This part carries one end of a terminal strip from a clamped column. Directions are for the column stood upright, as it is assembled.

- Datum: the column's axis, at the middle of a 14 mm gap between two flat 30 mm washers. The part must fill this gap and pass on 5 kN of squeeze.
- An insulating tube, 16 mm outside, runs through the gap.
- The strip's back face lies 11.5 mm to the right of the axis. Its M5 fixing screw points sideways, 52 mm in front of the axis and level with the middle of the gap.
- The column's height scatters, so the screw may sit 1.5 mm high or low.
- The strip with its studs weighs about 0.2 kg; the crane vibrates.
- Nothing may reach more than 65 mm in front of the axis.
- 4,000 a year, for dusty indoor use.

A spacer with a welded arm would do, but one strip of steel can be both. I cut it from 3 mm S355 by laser, curl one end into a ring and leave the rest as a straight arm, then tumble and zinc plate it.

The strip is 14 mm wide, which fills the gap. The ring's bore is 17 mm, 1 mm over the tube. It closes through 310°, and the opening keeps its end clear of the arm. The squeeze bears on 162 mm² of edge: 5,000/162 = 31 MPa, low for this steel. The 8.5 mm inside radius is nearly three thicknesses, so the curl does not crack.

The arm leaves the ring at a tangent, which puts its outer face 11.5 mm from the axis, flat against the terminal strip. It is 60 mm long. An upright slot, 8 × 5.5 mm, gives the M5 screw its 1.5 mm each way.

The part in CadQuery (millimetres):

```python
"""Bracket. A strip curled into a spacer for the column; its arm carries the terminal strip.

The origin is on the column's axis at the foot of the gap, 7 mm below the brief's datum; +X is right, -Y is front.
"""

import cadquery as cq

COLLAR_H = 14
SLEEVE_D = 16
BORE = SLEEVE_D + 1                                       # of what sits on the sleeve
STUD_Y, HOLE_D = -52, 5.5
ARM_L, CURL = 60, 310
BRACKET_T, ARM_SLOT = 3, 8                                # the slot takes up the scatter in the stack's height

curl = (
    cq.Workplane("XZ")
    .moveTo(BORE / 2, 0)
    .rect(BRACKET_T, COLLAR_H, centered=False)
    .revolve(CURL, (0, 0, 0), (0, 1, 0))
)
arm = (
    cq.Workplane("XZ")
    .moveTo(BORE / 2, 0)
    .rect(BRACKET_T, COLLAR_H, centered=False)
    .extrude(ARM_L)
)
slot = (
    cq.Workplane("YZ", origin=(BORE / 2, 0, 0))
    .center(STUD_Y, COLLAR_H / 2)
    .slot2D(ARM_SLOT, HOLE_D, 90)
    .extrude(BRACKET_T)
)
bracket = curl.union(arm).cut(slot)

result = bracket
```
